A clear pane closes the windscreen frame of a model car. The frame is aluminium and stands on two feet astride the car's cowl. Above the feet it is 100 x 35 mm with 4 mm corners, and its opening is 86 x 23 mm. From the centre of that opening, four M2 threads lie 46.5 mm to each side and 9.5 mm up and down. The pane lies flat on the frame's rear face, under M2 x 5 screws with 3.8 mm heads, and the frame is 4 mm thick. The cowl runs on behind the frame, with its top 16.5 mm below the centre of the opening. The pane must not show beyond the frame's outline. Indoor temperatures vary, and people will touch it; there is no other load. The yearly need is 400.

Acrylic sheet is clear, and a laser cuts outline and holes in one pass. Glass would need drilled holes with their centres 3.3 mm from its edge, where it chips and cracks.

The pane is 99.6 x 29 mm with 2 mm corners, which keeps it inside the frame's outline and 2 mm above the cowl. It overlaps the opening by 6.8 mm at the ends and 3 mm above and below.

At 1.5 mm thick, it leaves an M2 x 5 screw 3.5 mm of thread in the 4 mm frame, so no tip comes out in front.

The holes are 2.4 mm. Acrylic grows more than aluminium: over the 93 mm between screws, a 30 °C change makes about 0.13 mm of difference. The 0.2 mm of play round each screw takes that up, so the pane is not strained at its holes.

The part in FreeCAD (millimetres):

```python
"""Windscreen pane.

The origin is the car's: the centre of the frame's opening is at x = 0, y = 87.5,
and the frame's rear face is at z = 264. Y points up and z to the car's front.
"""

import FreeCAD as App
import Part
from FreeCAD import Vector

SIDES = (-1, 1)
SCREEN_Z = 264
GLASS_T = 1.5

GLASS_BOLTS = [(s * 46.5, y) for s in SIDES for y in (78, 97)]

glass = Part.makeBox(
    2 * 49.8, 102 - 73, GLASS_T, Vector(-49.8, 73, SCREEN_Z - GLASS_T)
)
corners = [
    e
    for e in glass.Edges
    if abs(e.Vertexes[0].Z - e.Vertexes[1].Z) > GLASS_T / 2
]
glass = glass.makeFillet(2, corners)

holes = [
    Part.makeCylinder(2.4 / 2, GLASS_T + 2, Vector(x, y, SCREEN_Z - GLASS_T - 1))
    for x, y in GLASS_BOLTS
]
glass = glass.cut(holes)

result = glass
Part.show(result)
```
